A small truck's wheel nut pulls a plastic wheel against a ball bearing. This ring lies between them; 40,000 are needed a year.

Datum: the bearing's outer face, with distances outward along the axle.
- Axle: 4 mm.
- Bearing: 4 × 9 × 4 mm. Only its inner ring, up to 5.5 mm in diameter, may be touched. The outer ring and the hub around it stand still, level with the datum.
- Wheel: an ABS hub of 10.4 mm diameter, with its face at 1.3 mm. Its bore opens to 4.8 mm there, and so does a slot of 1.6 × 8.4 mm for the drive pin.
- A drive pin crosses the axle, with its near side at 1.35 mm. It should keep the ring from falling off when the wheel is removed.
- The M3 wheel nut, tightened to 0.3 N m, pulls with about 500 N.
- Dust and splashes of grit.

500 N straight from the wheel onto the bearing's inner ring would press on only π/4 × (5.5² − 4.8²) = 5.7 mm² of ABS, less 1.1 mm² for the slot. That is about 110 MPa, and would crush it. The spacer therefore has a wide side and a narrow one.

Toward the wheel it is a disc of 9 mm diameter. Less the slot, it bears on 40 mm² of the hub, at 12.5 MPa. Toward the bearing a 5.5 mm nose stands 0.3 mm proud, so it touches the inner ring alone and the disc clears everything that stands still. The nose carries 500 / 10.6 = 47 MPa, which 6061-T6 bears easily and a plastic ring would not for long.

The length is 1.3 mm, which fills the gap and leaves 0.05 mm to the drive pin. A 4.1 mm bore slides over the axle. The part is turned, drilled and parted off from bar in one set-up, then tumbled to take off the burrs.

CAD program (build123d, mm):

```python
"""Hub spacer. It spreads the nut's pull over the wheel's hub; the drive pin keeps it on the axle.

z runs outward along the axle; the bearing's outer face lies at z = 9.5.
"""

from build123d import *

OUTER_BEARING_AT = 5.5
OUTER_BEARING = (4, 9, 4)  # 684
KNUCKLE_END = OUTER_BEARING_AT + OUTER_BEARING[2]
RING_SHOULDER, SPACER_D, SPACER_NOSE, SPACER_END = 5.5, 9, 0.3, 10.8  # the nose, RING_SHOULDER in diameter, touches the bearing's inner ring only


def outline(points, plane=Plane.XY, r=0):
    """A polygon; a third number at a corner, or r, rounds it."""
    if sum(a[0] * b[1] - b[0] * a[1] for a, b in zip(points, points[1:] + points[:1])) < 0:
        points = points[::-1]
    with BuildSketch(plane) as sketch:
        Polygon(*[p[:2] for p in points], align=None)
        for p in points:
            if radius := p[2] if len(p) > 2 else r:
                fillet(sketch.vertices().sort_by_distance((*p[:2], 0))[0], radius)
    return sketch.sketch


def half_section(points, r=0):
    """(radius, z) corners, to revolve about z."""
    return outline(points, Plane.XZ, r)


JOURNAL_R = OUTER_BEARING[0] / 2

hole, nose, disc = JOURNAL_R + 0.05, RING_SHOULDER / 2, KNUCKLE_END + SPACER_NOSE
with BuildPart() as spacer:
    revolve(half_section([(hole, KNUCKLE_END), (nose, KNUCKLE_END), (nose, disc), (SPACER_D / 2, disc), (SPACER_D / 2, SPACER_END), (hole, SPACER_END)]), Axis.Z)

result = spacer.part
```
